- Closes the rear of an air cylinder, stops its piston and slows the last 20 mm.
- Datum: cylinder axis and the cap's rear face, z forward.
- Tube: 125 mm bore, 135 mm outside, end at z = 51.
- Piston: flat, lands at z = 68. A 50 mm plunger with a tapered tip leads it by 35.5 mm.
- Tie rods: four of 12 mm on a 140 mm square, nuts at the rear.
- Rear cover: 54 mm spigot, 12 mm deep; four M6 screws on a 110 mm circle at 45°.
- Cushion needle: M10 x 1 thread, an O-ring 8.6 mm across for an 8 mm bore, lying 20 mm deep, a nose that closes a 5 mm hole.
- Air: 6 bar, G1/2, from above or from one side.
- End force: 7.4 kN from the air, or up to 12.6 kN from a damper rod anchored in the cover.
- 300 a year, 10 to 40 °C.

Even the cover's 12.6 kN is only 3.2 kN at each tie rod, so 6061 aluminium is strong enough and keeps the weight down. It is sawn, turned on the cylinder side, then milled and drilled.

The body is 160 mm square and 51 mm thick, which gives the G1/2 ports solid metal around them. A 17 mm spigot with an O-ring centres the tube. Its end is dished 1 mm deep inside 116 mm, so the piston lands on a rim and air reaches its face at once.

The 54 mm bore holds a seal groove near the spigot's end. When the plunger enters that seal, the trapped air can leave only through a 4 mm bypass, past the needle.

The O-ring is 8.6 mm across on its needle and must enter an 8 mm bore. A drill's steep cone would cut it, so a 20° lead-in, rounded into the bore, squeezes it gently.

The part in FreeCAD (millimetres):

```python
"""Rear cap."""

import math
import FreeCAD as App
import Part
from FreeCAD import Vector

PITCH = {3: 0.5, 4: 0.7, 5: 0.8, 6: 1, 8: 1.25, 10: 1.5, 12: 1.75, 16: 2}  # ISO 261 coarse
TAP_DRILL = {4: 3.3, 5: 4.2, 6: 5, 8: 6.8, 10: 8.5, 12: 10.2, 16: 14}
G_HALF = 20.955  # ISO 228 G1/2
DRILL_POINT = 140
LEAD = 0.5  # lead-in chamfer of holes and small pieces


class Drilled:
    """A hole from its mouth inward: lead-in, the finished size d, then what is left of the drill."""

    def __init__(self, d, depth, drill, drilled, through=False, lead=0):
        self.d = d
        self.depth = depth
        self.drill = drill
        self.drilled = drilled
        self.through = through
        self.lead = lead


def plain(d, depth):
    return Drilled(d, depth, d, depth, through=True)


def reamed(d, depth, lead=LEAD):
    return Drilled(d, depth, d - 0.3, depth + 1.5, lead=lead)


def tapped(d, depth, through=False, drill=None, drilled=None):
    drilled = drilled or depth + math.ceil(2.5 * PITCH[d])
    return Drilled(d, depth, drill or TAP_DRILL[d], drilled, through, LEAD)


def turned(points):
    """The solid turned about Z from a closed half section of (diameter, z) points."""
    corners = [Vector(d / 2, 0, z) for d, z in points]
    corners = [p for p, q in zip(corners, corners[1:] + corners[:1]) if p.distanceToPoint(q) > 1e-6]
    face = Part.Face(Part.makePolygon(corners + corners[:1]))
    return face.revolve(Vector(0, 0, 0), Vector(0, 0, 1), 360)


def groove_ring(groove, mouth):
    """The ring of a groove from its root out past the diameter that it is cut into."""
    root, z, width = groove
    past = mouth + math.copysign(1, mouth - root)
    return turned([(root, z), (past, z), (past, z + width), (root, z + width)])


def polar(radius, degrees):
    return radius * math.cos(math.radians(degrees)), radius * math.sin(math.radians(degrees))


def drilling(hole, point, normal):
    """The tool of a Drilled hole at a point of a face that looks along normal."""
    cone = 0 if hole.through else hole.drill / 2 / math.tan(math.radians(DRILL_POINT / 2))
    section = [(0, 0), (hole.d + 2 * hole.lead, 0), (hole.d, -hole.lead)]
    if hole.drilled > hole.depth:
        section += [(hole.d, -hole.depth), (hole.drill, -hole.depth), (hole.drill, -hole.drilled)]
    else:
        section += [(hole.d, -hole.drilled)]
    section += [(0, -hole.drilled - cone)]
    tool = turned(section)
    tool.Placement = App.Placement(point, App.Rotation(Vector(0, 0, 1), normal))
    return tool


UP = Vector(0, 0, 1)
DOWN = Vector(0, 0, -1)
BACK = Vector(0, 1, 0)
BELLY = Vector(0, -1, 0)
RIGHT = Vector(1, 0, 0)
BORE = 125
CAP, CAP_T, CAP_EDGE, CAP_SPIGOT, CAP_BORE = 160, 51, 5, 17, 54
TIE = 70
CORNERS = [(sx * TIE, sy * TIE) for sx in (1, -1) for sy in (1, -1)]
TIE_CLEAR = plain(13, CAP_T)
CAP_TOP = CAP_T + CAP_SPIGOT
CAP_NOSE = [(0, CAP_T), (BORE - 0.1, CAP_T), (BORE - 0.1, CAP_TOP - 1.5), (BORE - 3, CAP_TOP), (0, CAP_TOP)]
CAP_DISH_D, CAP_DISH_Z = 116, CAP_TOP - 1  # the piston lands on a rim, so the air reaches its whole face
CAP_INSIDE = [(0, 0), (CAP_BORE + 1.5, 0), (CAP_BORE, 2), (CAP_BORE, CAP_DISH_Z - LEAD),
              (CAP_BORE + 2 * LEAD, CAP_DISH_Z), (CAP_DISH_D - 2, CAP_DISH_Z), (CAP_DISH_D, CAP_TOP), (0, CAP_TOP)]
CAP_GROOVE, CUSHION_GROOVE = (119.4, CAP_T + 6, 4.4), (60, CAP_T + 5, 7.4)  # root, z, width
REAR_PORT_Z = 27
PORT = tapped(G_HALF, 17, through=True, drill=19, drilled=56)  # ISO 228 G1/2
BYPASS_R, BYPASS_D = 53, 4
NEEDLE_THREAD, NEEDLE_BORE, NEEDLE_SEAT = tapped(10, 13.5, drill=9, drilled=15.5), reamed(8, 32, lead=0), plain(5, 55)
NEEDLE_LEAD_ANGLE, NEEDLE_LEAD_R = 20, 1  # ISO 3601-2 lead-in for the needle's O-ring, rounded into the reamed bore
NEEDLE_LEAD_END = NEEDLE_THREAD.drilled + (NEEDLE_THREAD.drill - NEEDLE_BORE.d) / 2 / math.tan(math.radians(NEEDLE_LEAD_ANGLE))
COVER_SCREWS = [polar(55, 45 + 90 * k) for k in range(4)]
COVER_THREAD = tapped(6, 17)


def needle_way(port_z):
    """The way that the needle's O-ring takes, inward from the cap's side: the thread's core, the lead-in and the bore."""
    core, bore = NEEDLE_THREAD.drill / 2, NEEDLE_BORE.d / 2

    def at(r, depth):
        return Vector(r, -CAP / 2 + depth, port_z)

    # centre of the rounding between the lead-in and the bore
    centre_r = bore + NEEDLE_LEAD_R
    centre_depth = NEEDLE_LEAD_END + NEEDLE_LEAD_R * math.tan(math.radians(NEEDLE_LEAD_ANGLE / 2))

    def on_rounding(degrees):
        x, y = polar(NEEDLE_LEAD_R, degrees)
        return at(centre_r - x, centre_depth - y)

    start, middle, end = [on_rounding(a) for a in (NEEDLE_LEAD_ANGLE, NEEDLE_LEAD_ANGLE / 2, 0)]
    straight = Part.makePolygon([end, at(bore, NEEDLE_BORE.depth), at(0, NEEDLE_BORE.depth), at(0, 0),
                                 at(core, 0), at(core, NEEDLE_THREAD.drilled), start])
    wire = Part.Wire(straight.Edges + [Part.Arc(start, middle, end).toShape()])
    return Part.Face(wire).revolve(at(0, 0), BACK, 360)


def cap_body(port_z, side):
    """A cap with its outer face on z = 0: spigot, cushion bore, a port on top and one toward side, and the cushion bypass below."""
    cap = Part.makeBox(CAP, CAP, CAP_T, Vector(-CAP / 2, -CAP / 2, 0))
    cap = cap.makeChamfer(CAP_EDGE, [e for e in cap.Edges if e.BoundBox.ZLength > CAP_T / 2])
    cap = cap.fuse(turned(CAP_NOSE)).removeSplitter()
    cap = cap.cut(turned(CAP_INSIDE))
    cap = cap.cut(groove_ring(CAP_GROOVE, BORE))
    cap = cap.cut(groove_ring(CUSHION_GROOVE, CAP_BORE))
    cap = cap.cut(drilling(PORT, Vector(0, CAP / 2, port_z), BACK))
    cap = cap.cut(drilling(PORT, Vector(side * CAP / 2, 0, port_z), RIGHT * side))
    for hole in (NEEDLE_THREAD, NEEDLE_BORE, NEEDLE_SEAT):
        cap = cap.cut(drilling(hole, Vector(0, -CAP / 2, port_z), BELLY))
    cap = cap.cut(needle_way(port_z))
    cap = cap.cut(drilling(plain(BYPASS_D, CAP_TOP - port_z), Vector(0, -BYPASS_R, CAP_TOP), UP))
    return cap.removeSplitter()


cap = cap_body(REAR_PORT_Z, 1)
for x, y in CORNERS:
    cap = cap.cut(drilling(TIE_CLEAR, Vector(x, y, 0), DOWN))
for x, y in COVER_SCREWS:
    cap = cap.cut(drilling(COVER_THREAD, Vector(x, y, 0), DOWN))

result = cap.removeSplitter()
Part.show(result)
```
